A robot charges outdoors through two of these contacts, each touched from the front by a sprung dock tip 8 mm across that carries 6 A at 29.2 V and may land 12 mm to either side of the contact's middle and 18 mm above or below it. The two middles are 38 mm apart and need at least 2 mm of insulation between the contacts; from behind, an M4 screw through a 3 mm plastic wall holds the contact 15 mm below its middle, and a second M4 screw clamps the cable's ring terminal 1 mm below the middle. Yearly need: 200.

The tip's scatter sets the face: 2 × 12 + 8 = 32 mm wide and 2 × 18 + 8 = 44 mm high. I make it 35 × 46 mm, which leaves 3 mm between neighbours.

The block is milled from brass bar, which conducts well and cuts and taps cleanly, then nickel-plated against the weather.

Both M4 threads enter from the back and stay blind, so the tip slides on an unbroken face and no water runs through. They are 6.1 mm deep, with the drill 2.1 mm deeper. In a thickness of 10 mm that leaves 1.8 mm in front of the drill's full width, and 0.8 mm in front of its point, which is about 1 mm long and isn't drawn: the face stays closed. The terminal is clamped straight on the brass, so the current doesn't pass through the screw that holds the block. Corners are rounded to 2 mm.

CAD program (CadQuery, mm):

```python
"""Charging contact, lying on its back: the origin is in the middle of the back, +y is up on the robot, and the dock's tip touches the face at +z."""

import cadquery as cq

PITCH = {2.5: 0.45, 3: 0.5, 4: 0.7, 5: 0.8, 6: 1}
CORE = {2.5: 2.05, 3: 2.5, 4: 3.3, 5: 4.2, 6: 5}


def tapped(points, m, depth):
    """Tapped holes; a blind one is drilled three pitches deeper."""
    back = cq.Workplane("XY").pushPoints(points)
    thread = back.circle(m / 2).extrude(depth)
    core = back.circle(CORE[m] / 2).extrude(depth + 3 * PITCH[m])
    return thread.union(core)


CONTACT, CONTACT_T = (35, 46), 10
CONTACT_SCREW = -15
TERMINAL = -1

contact = (
    cq.Workplane("XY")
    .box(*CONTACT, CONTACT_T, centered=(True, True, False))
    .edges("|Z")
    .fillet(2)
    .cut(tapped([(0, CONTACT_SCREW), (0, TERMINAL)], 4, 6.1))
)

result = contact
```
